Before each flight someone opens the top of a multicopter's battery box, without tools, through this cover. The box's lid has a raised rim, 141.5 x 259.5 mm at its top and 4.8 mm high, standing on a ledge 145.4 x 269.4 mm outside. The rim's walls and roof are 1.5 mm thick, its upright corners have a radius of 8.7 mm, and its top edge is rounded to 2 mm. From the centre, its opening spans ±66.5 mm across and runs from −125 to +108 mm lengthwise. At +119 mm there is an M4 threaded insert for a thumb screw, with a recess 8.5 mm wide and 1.2 mm deep above it for a retaining washer. Rain, rinsing water and chemical mist must run off outside the rim. The cover sees only wind and hand loads. One per craft makes 100 a year.

One screw and no tools suggest a hook at the far end. At this volume a mould for an undercut hook wouldn't pay, so the hatch is printed in PA12 powder and painted against sun and water.

It is a shallow tray, 6 mm high with 1.5 mm walls, whose skirt overlaps the rim and sheds water onto the ledge's outside. The skirt clears the rim by 0.4 mm at the sides and by 3.4 mm at each end. That lets the hatch slide 3 mm lengthwise.

The hook is 40 mm wide and reaches 2.5 mm under the roof at −125 mm, so the 3 mm slide frees it. A 4.5 mm hole at +119 mm takes the thumb screw, which stops the slide and holds that end down.

One long rib and two cross ribs, 3.5 mm deep, stiffen the thin top. They end short of the opening's edges, so they don't block the slide.

The part in build123d (millimetres):

```python
"""Box hatch. A hook at one end slides under the roof of the lid's rim, and a thumb screw holds the other end. z = 0 is the lid's lower edge, 80 below the hatch's top"""

from build123d import *

BOTH = (-1, 1)
CLEAR = {3: 3.4, 4: 4.5, 5: 5.3}  # clearance holes
BOX_W = 148
BOX_L = 272
BOX_CORNER = 12
DRAFT = 1
BOX_SEAM = 651
BOX_TOP = 731
BOX_WALL = 1.5
RIB_Y = 58
HATCH_H = 6
HATCH_SLIDE = 3
HATCH_SCREW = 119
MOUTH_W, MOUTH_Y = 133, (-125, 108)  # the opening under the hatch


def box_tub(depth, inset, radius, short=0):
    with BuildPart() as tub:
        with BuildSketch():
            RectangleRounded(BOX_W - 2 * inset, BOX_L - 2 * (inset + short), BOX_CORNER - inset)
        extrude(amount=-depth, taper=DRAFT)
        fillet(tub.edges().group_by(Axis.Z)[0], radius)
    return tub.part


LID_DEEP = BOX_TOP - BOX_SEAM


def upended(piece):
    return mirror(piece, Plane.XY, mode=Mode.PRIVATE)


roof = LID_DEEP - BOX_WALL
with BuildPart() as hatch:
    add(upended(box_tub(LID_DEEP, 0, 3.5)))
    add(upended(box_tub(roof, BOX_WALL, 2)), mode=Mode.SUBTRACT)
    split(bisect_by=Plane.XY.offset(LID_DEEP - HATCH_H))
    with BuildSketch(Plane.YZ.shift_origin((0, MOUTH_Y[0], roof))):
        Polygon((0.3, 0), (0.3, -1.7), (-1.7, -1.7), (-2.5, -2.3), (-2.5, -3.5), (2.5, -3.5), (2.5, 0), align=None)
    extrude(amount=20, both=True)
    with BuildSketch(Plane.XY.offset(roof)):  # ribs
        with Locations((0, MOUTH_Y[0] + 1)):
            Rectangle(1.2, MOUTH_Y[1] - MOUTH_Y[0] - 2 * HATCH_SLIDE, align=(Align.CENTER, Align.MIN))
        with Locations(*[(0, s * RIB_Y) for s in BOTH]):
            Rectangle(MOUTH_W - 4, 1.2)
    extrude(amount=-3.5)
    with Locations((0, HATCH_SCREW)):
        Hole(CLEAR[4] / 2)

result = hatch.part
```
